- Function: grips a round payload rail under a drone, either to hang the rail from the hull or to hang a camera mount from the rail. The same part does both.
- Rail: aluminium tube, 12 diameter and 1 wall. Its axis runs 8 below the flat face that the clamp is drawn against.
- Threads or nuts for M3 above that face, at 10.5 to each side of the rail's axis. Screws come from below.
- Worst load: 115 N down on one clamp. That is 10 kg shared by two rails, at their ends, at full thrust.
- The rail must slide in by hand before tightening, and must not creep afterwards.
- Vibration at 37 Hz and above.
- Eight for each aircraft, 1,600 a year.

Two screws already hold the clamp up, so I let one of them close it as well. The block is 28 x 16 and 8 long, with a bore of 12.05 that the rail slides through. A 2 mm slit runs from the bore out through one side. The screw on that side pulls the slit together; the other side stays solid and fixes the clamp.

The rail hangs on 1.98 of metal under the bore. Taken as a plain beam between the screws, it carries 115 × 21 / 4 / 5.2 = 116 MPa, under half of yield for 6061-T6.

Flat bar is profiled, reamed and slit in one milling set-up, faced to length and cross-drilled at 3.4. Chamfers of 0.5 at both mouths lead the tube in and keep an edge from scoring it. The block is symmetrical from top to bottom, so it can't be fitted upside down.

The model, in FreeCAD:

```python
"""Rail clamp. A slit collar round z, the rail's axis; the screw on its +x side draws it shut. y points up, and the face that it is drawn against lies at y = 8."""

import FreeCAD as App
import Part
from FreeCAD import Vector

CLEAR = {2: 2.4, 2.2: 2.6, 2.5: 2.9, 3: 3.4, 4: 4.5, 5: 5.3}  # clearance holes
RAIL_D = 12
CLAMP_W, CLAMP_L, CLAMP_H, CLAMP_SLIT, CLAMP_SCREW_X = 28, 8, 8, 2, 10.5
CLAMP_BORE, CLAMP_LEAD_IN = RAIL_D + 0.05, 0.5

CLAMP_SCREWS = [(-CLAMP_SCREW_X, 0), (CLAMP_SCREW_X, 0)]

clamp = Part.makeBox(CLAMP_W, 2 * CLAMP_H, CLAMP_L, Vector(-CLAMP_W / 2, -CLAMP_H, -CLAMP_L / 2))
corners = [e for e in clamp.Edges if abs(e.CenterOfMass.z) < 1e-6]
clamp = clamp.makeFillet(0.8, corners)

clamp = clamp.cut(Part.makeCylinder(CLAMP_BORE / 2, CLAMP_L, Vector(0, 0, -CLAMP_L / 2)))
clamp = clamp.cut(Part.makeBox(CLAMP_W, CLAMP_SLIT, CLAMP_L, Vector(0, -CLAMP_SLIT / 2, -CLAMP_L / 2)))

# lead-ins at both ends of the bore
small, large = CLAMP_BORE / 2 - CLAMP_LEAD_IN, CLAMP_BORE / 2 + CLAMP_LEAD_IN
clamp = clamp.cut(Part.makeCone(small, large, 2 * CLAMP_LEAD_IN, Vector(0, 0, CLAMP_L / 2 - 2 * CLAMP_LEAD_IN)))
clamp = clamp.cut(Part.makeCone(large, small, 2 * CLAMP_LEAD_IN, Vector(0, 0, -CLAMP_L / 2)))

# screw holes, from the top face down
for x, z in CLAMP_SCREWS:
    clamp = clamp.cut(Part.makeCylinder(CLEAR[3] / 2, 2 * CLAMP_H, Vector(x, CLAMP_H, z), Vector(0, -1, 0)))

result = clamp.removeSplitter()
Part.show(result)
```
